Please close the open outer side of a 254 mm chair wheel, so that gravel, mud and fingers stay out. 400 a year, two on each chair.

The rim is a bowl. Taking its outer edge as zero:
- the edge is flat, 166 mm across inside its chamfer, and the bowl's inside is 158 mm wide;
- the web lies 14 mm in, with three M4 threads through its 6 mm on a 96 mm circle;
- six screw heads, 6 mm high, stand on the web on a 64 mm circle;
- the tyre's side is 6 mm out, and nothing may stand beyond it, since the wheel brushes past door frames.

It gets washed, kicked and rained on, but carries no wheel load. Mechanics take it off to reach the wheel's screws.

It is a light cover that gets knocks, so ABS, injection-moulded in a tool that opens straight along the axle.

The plate is 3 mm thick and 166 mm across and rests on the rim's edge. The threads lie 14 mm deeper, so three hollow posts reach down to the web. Without them the screws would dish the plate. The posts taper from 10 to 9.4 mm, and their bores taper too, to leave the mould.

On the outside each screw has a low boss, 1.5 mm high, which gives the countersunk M4 head enough depth to lie flush. The middle has a 2 mm step, hollowed from behind to keep the wall at 3 mm and avoid a sink mark. The highest point is 5 mm above the rim's edge, 1 mm inside the tyre. Three screws free it.

CAD program (FreeCAD, mm):

```python
"""Wheel disc. Z runs outward along the axle, and the rim's outer edge lies at z = 82."""

import math
import FreeCAD as App
import Part
from FreeCAD import Vector

CLEAR = {3: 3.4, 4: 4.5, 5: 5.5, 6: 6.6, 8: 9}  # ISO 273 medium
DOWN = Vector(0, 0, -1)
WEB_Z = 62
WEB_T = 6
TYRE_Z = 32
TYRE_W = 56
RIM_R = 84
DISC_PCD = 96


def spin(profile):
    """Revolves a profile (r, z) about Z."""
    points = [Vector(r, 0, z) for r, z in profile]
    face = Part.Face(Part.makePolygon(points + points[:1]))
    return face.revolve(Vector(0, 0, 0), Vector(0, 0, 1), 360)


def sink(spots, d, depth, along=DOWN):
    """A hole for an ISO 10642 screw."""
    tools = []
    for p in spots:
        tools.append(Part.makeCylinder(CLEAR[d] / 2, depth, p, along))
        tools.append(Part.makeCone(1.12 * d, 0, 1.12 * d, p, along))
    return tools


def circle_of(pcd, count, z):
    angles = [math.radians(k * 360 / count) for k in range(count)]
    return [Vector(pcd / 2 * math.cos(a), pcd / 2 * math.sin(a), z) for a in angles]


DISC_Z = TYRE_Z + TYRE_W - 6


def wheel_disc_form():
    disc = spin([(0, DISC_Z), (RIM_R - 1, DISC_Z), (RIM_R - 1.05, DISC_Z + 3), (19.5, DISC_Z + 3), (18.5, DISC_Z + 5), (0, DISC_Z + 5)])
    pads = [Part.makeCone(11.5, 10.5, 1.5, p) for p in circle_of(DISC_PCD, 3, DISC_Z + 3)]
    disc = disc.multiFuse(pads).removeSplitter()
    for tool in sink(circle_of(DISC_PCD, 3, DISC_Z + 4.5), 4, 4.5):
        disc = disc.cut(tool)
    return disc


def make_wheel_disc():
    disc = wheel_disc_form()
    disc = disc.cut(spin([(0, DISC_Z), (17, DISC_Z), (16, DISC_Z + 2), (0, DISC_Z + 2)]))
    height = DISC_Z - WEB_Z - WEB_T
    posts = []
    for p in circle_of(DISC_PCD, 3, WEB_Z + WEB_T):
        post = Part.makeCone(4.7, 5, height, p)
        posts.append(post.cut(Part.makeCone(2.45, CLEAR[4] / 2, height, p)))
    return disc.multiFuse(posts).removeSplitter()


result = make_wheel_disc()
Part.show(result)
```
